A geared wheel is needed, 100,000 a year, that turns round a fixed post in a greased servo gearbox and lifts the next pinion to a higher level. All heights are from the wheel's underside: an 11-tooth pinion (module 0.3, 20 degrees, shift +0.4) drives it at 9.3 mm centres up to height 1.6, with a 4.64:1 reduction and 0.26 N m at peak on the wheel; the post is 8.2 mm across up to 1.8 and 4.5 mm up to its top at 3.4, where the carried pinion runs on it; and that pinion, 10 teeth of module 0.4 and shift +0.45, turned down to 4.42 mm in its seat, starts its working teeth at 5.0. On the driving axis, a 7.7 mm gear also turns between heights 1.6 and 5.4.

The wheel is driven at the bottom and has to deliver at the top, with a post in between. That makes it a toothed rim with a cup-shaped hub.

The ratio gives 51 teeth, with a shift of -0.4 to suit the driving pinion, on a face 1.3 mm wide. The tooth force is 0.26 N m / 7.65 mm = 34 N. I estimate about 310 MPa at the root notch at peak, which is brass C360's yield, so brass would leave no margin there. The wheel is therefore made of steel 42CrMo4, quenched and tempered to a yield of at least 750 MPa, which gives 750 / 310 = 2.4 on the same shape. The bar is bought in that state and cut afterwards, so no quench warps the thin cup or the teeth.

The hub is 10.3 mm across and clears the neighbouring gear by 9.3 - 3.85 - 5.15 = 0.3 mm. Its cup is 8.8 mm, about 0.3 mm clear of the post all round, so the wall is 0.75 mm.

A 1.5 mm web closes the cup at the top. Its broached, toothed hole grips the pinion. Cup, hub and tips are turned in one holding, so they run true to each other before hobbing.

The part in CadQuery (millimetres):

```python
"""Second wheel, cut from steel 42CrMo4, quenched and tempered to a yield of at least 750 MPa."""

import math
import cadquery as cq


class Gear:
    def __init__(self, teeth, module, shift, backlash):
        self.teeth = teeth
        self.module = module
        self.shift = shift
        self.backlash = backlash  # what its teeth are thinned by

    @property
    def tip_d(self):
        return self.module * (self.teeth + 2 + 2 * self.shift)

    @property
    def root_d(self):
        return self.module * (self.teeth - 2.5 + 2 * self.shift)


PRESSURE_ANGLE = 20
WHEEL_2 = Gear(51, 0.3, -0.4, 0.03)
PINION_2 = Gear(10, 0.4, 0.45, 0)
SEAT_2 = (3.6, 4.4)
SEAT_TIGHT, TOOTH_BREAK, LEAD_IN = 0.02, 0.1, 0.3
WHEEL_2_W = 1.3
HUB_2_D, HUB_2_H, CUP_D, CUP_WEB = 10.3, 5.0, 8.8, 1.5
ROOM = 0.2


def polar(radius, angle):
    return radius * math.cos(math.radians(angle)), radius * math.sin(math.radians(angle))


def tooth_plan(gear, root_d, tip_d, thinner=0.0):
    """Involute teeth, each flank an arc, one tooth on +x."""
    alpha, pitch_d, step = math.radians(PRESSURE_ANGLE), gear.module * gear.teeth, 360 / gear.teeth
    root, tip, base = root_d / 2, tip_d / 2, pitch_d * math.cos(alpha) / 2
    thickness = gear.module * (math.pi / 2 + 2 * gear.shift * math.tan(alpha)) - gear.backlash - thinner
    foot = max(root, base)

    def flank(radius, side, turn):
        roll = math.acos(min(base / radius, 1))
        half = math.degrees(thickness / pitch_d + math.tan(alpha) - alpha - math.tan(roll) + roll)
        return polar(radius, turn + side * half)

    plan = cq.Workplane("XY").moveTo(*flank(root, -1, 0))
    for k in range(gear.teeth):
        turn = k * step
        if foot > root:
            plan = plan.lineTo(*flank(foot, -1, turn))
        plan = (
            plan.threePointArc(flank((foot + tip) / 2, -1, turn), flank(tip, -1, turn))
            .threePointArc(polar(tip, turn), flank(tip, 1, turn))
            .threePointArc(flank((foot + tip) / 2, 1, turn), flank(foot, 1, turn))
        )
        if foot > root:
            plan = plan.lineTo(*flank(root, 1, turn))
        plan = plan.threePointArc(polar(root, turn + step / 2), flank(root, -1, turn + step))
    return plan.close()


def seat_plan(pinion, seat):
    """The toothed hole that grips a pinion's topped teeth."""
    return tooth_plan(pinion, *seat, thinner=SEAT_TIGHT / 2)


blank = (
    cq.Workplane("XY")
    .circle(WHEEL_2.tip_d / 2)
    .extrude(WHEEL_2_W)
    .faces("<Z")
    .edges()
    .chamfer(TOOTH_BREAK)
    .faces(">Z")
    .workplane()
    .circle(HUB_2_D / 2)
    .extrude(HUB_2_H - WHEEL_2_W)
    .faces(">Z")
    .edges()
    .chamfer(LEAD_IN)
)

teeth = tooth_plan(WHEEL_2, WHEEL_2.root_d, WHEEL_2.tip_d + ROOM / 10).extrude(HUB_2_H)
seat = seat_plan(PINION_2, SEAT_2).extrude(HUB_2_H)
cup = cq.Workplane("XY").circle(CUP_D / 2).extrude(HUB_2_H - CUP_WEB)

result = blank.intersect(teeth).cut(seat).cut(cup)
```
